A plastic screw trims the dose of a laboratory dispenser. Once set, it must stay put through months of use. This part locks it.

- Screw: 18 x 1. It stands between 6 and 9 mm out of its boss, depending on the trim.
- Boss: flat top, threaded 18 x 1 for the screw, 22.8 mm across.
- Tool: the 24 mm tube spanner that users already have for this dispenser, inside a cup 37 mm wide.
- Round the screw, a cover comes down to 8.4 mm above the boss.
- The screw's own key must still reach its end while the lock is tightened.
- Steam at 121 °C, again and again; no liquid.
- Volume: 20,000 a year.

A plain jam nut is the right kind of lock, but as drawn it misses one need: it holds the trim for months only if it is tightened again after each steaming. Its middle is open for the screw's key. At the lowest trim the screw stands 6 mm out, so a height of 5 mm keeps every thread engaged and leaves 3.4 mm under the cover.

The hexagon is 24 mm across flats for the existing spanner, which leaves 3 mm of wall at the flats. Its corners are rounded off to 25.9 mm. The flats overlap the whole top of the boss.

PP bears the steam and is kind to the plastic screw, but under load it creeps at 121 °C, and the nut loses part of its grip. A stainless wave washer must therefore go between boss and nut, 0.4 mm thick, no wider than the boss, and pressing with 60 N when nearly flat. It follows the plastic as that creeps. With a friction of 0.2, the threads of nut and boss, 9 mm from the axis, then hold the screw with 2 x 60 x 0.2 x 9 = 216 N mm. The piston, which drags with at most 11 N at a radius of 5.7 mm, turns it with about 63 N mm. The nut's top rises to 5.4 mm, still below the screw's end at the lowest trim and 3 mm under the cover. Until the washer is in, the user lets the dispenser cool after each steaming, holds the screw with its key, tightens the nut again and checks the dose. The part is moulded on an unscrewing core, with 0.5° of draft on the hexagon so that it leaves the cavity.

CAD program (FreeCAD, mm):

```python
"""Calibration nut. Locks the calibration screw against the mount's boss."""

import math

import FreeCAD as App
import Part
from FreeCAD import Vector

DRAFT = 0.5
TRIM_THREAD = (18, 1)  # one turn trims the dose by 0.1 mL
SPANNER_AF = 24
JAM_NUT_H = 5


def hexagon(across, z):
    radius = across / 2 / math.cos(math.radians(30))
    points = [
        Vector(
            radius * math.cos(math.radians(60 * i)),
            radius * math.sin(math.radians(60 * i)),
            z,
        )
        for i in range(6)
    ]
    return Part.makePolygon(points + [points[0]])


inset = JAM_NUT_H * math.tan(math.radians(DRAFT))
blunt = 0.54 * SPANNER_AF

prism = Part.makeLoft(
    [hexagon(SPANNER_AF, 0), hexagon(SPANNER_AF - 2 * inset, JAM_NUT_H)], True, True
)
nut = prism.common(Part.makeCone(blunt, blunt - inset, JAM_NUT_H))
nut = nut.cut(Part.makeCylinder(TRIM_THREAD[0] / 2, JAM_NUT_H))

result = nut
Part.show(result)
```
